For the rear end of a robot's motor shaft, 180 a year: a lining in which the bearing's outer ring can slide as the shaft grows with heat.

- Bearing: 55 outside, 13 wide. A wave spring, 54.5 outside and 3.5 high when fitted, lies behind it and pushes it with 300 N.
- The lining sits in an aluminium boss, 73 outside, which can be bored to suit, up to 64.
- The boss reaches 80 °C. The lining must not come loose in it.
- The ring must slide freely, with no more than 0.04 of play, since play tilts the shaft.
- Radial load up to 0.7 kN, with the shaft swinging back and forth.

The ring slides under load, so I want a hard-wearing bore that grows with the bearing. That means steel: 42CrMo4, turned and parted from tube, then ground.

Length is bearing plus spring, 13 + 3.5 = 16.5. The wall is 3, which makes the outside 61 and leaves the boss 6 mm of its own.

Outside it is ground to h5, for a bore of 60.91 H7 in the boss. The press is then 0.047 at least. From 20 to 80 °C the aluminium outgrows the steel by 61 × 11.5e-6 × 60 = 0.042, so it stays tight.

Pressing closes the bush unevenly. Its bore is therefore ground last, in place, from 55.002 to 55.010. With the bearing's own tolerance the play is 0.002 to 0.023 at 20 °C. At 80 °C the 0.042 of lost press takes 5.3 MPa off the bush, whose bore springs open by 0.015, so the play is 0.017 to 0.038, within the 0.04 allowed. A bore to 55 G5, from 55.010 to 55.023, would let it reach 0.051. Chamfers of 0.5 lead the bush into the boss and the bearing into the bush.

CAD program (build123d, mm):

```python
"""Bearing bush. The rear bearing slides in it. Pressing closes it to a cone, so its bore is ground after pressing, true to the spigot that centres the boss's end bell in the motor"""

from build123d import *

LEAD = 0.5  # lead-in chamfer
REAR_BEARING = (30, 55, 13)
SPRING_L = 3.5
BUSH_D, BUSH_BORE, BUSH_L = 61, REAR_BEARING[1] + 0.002, REAR_BEARING[2] + SPRING_L  # the bore, 55.002 to 55.010, is sized last, after pressing in


def outline(rows, plane=Plane.XY):
    """A polygon from rows (x, y), (x, y, chamfer) or (x, y, 0, radius)."""
    with BuildSketch() as sketch:
        with BuildLine():
            Polyline(*[row[:2] for row in rows], close=True)
        make_face()
        for x, y, *edge in rows:
            if any(edge):
                corner = sketch.vertices().sort_by_distance((x, y))[0]
                chamfer(corner, edge[0]) if edge[0] else fillet(corner, edge[1])
    return plane * sketch.sketch


def half_section(*rows):
    """The half section of a turned piece, from rows (diameter, z, chamfer, radius)."""
    return outline([(d / 2, *rest) for d, *rest in rows], Plane.XZ)


def bearing_bush_section():
    return half_section((BUSH_BORE, 0), (BUSH_D, 0, LEAD), (BUSH_D, BUSH_L, 0.3), (BUSH_BORE, BUSH_L, LEAD))


with BuildPart() as bush:
    revolve(bearing_bush_section(), Axis.Z)

result = bush.part
```
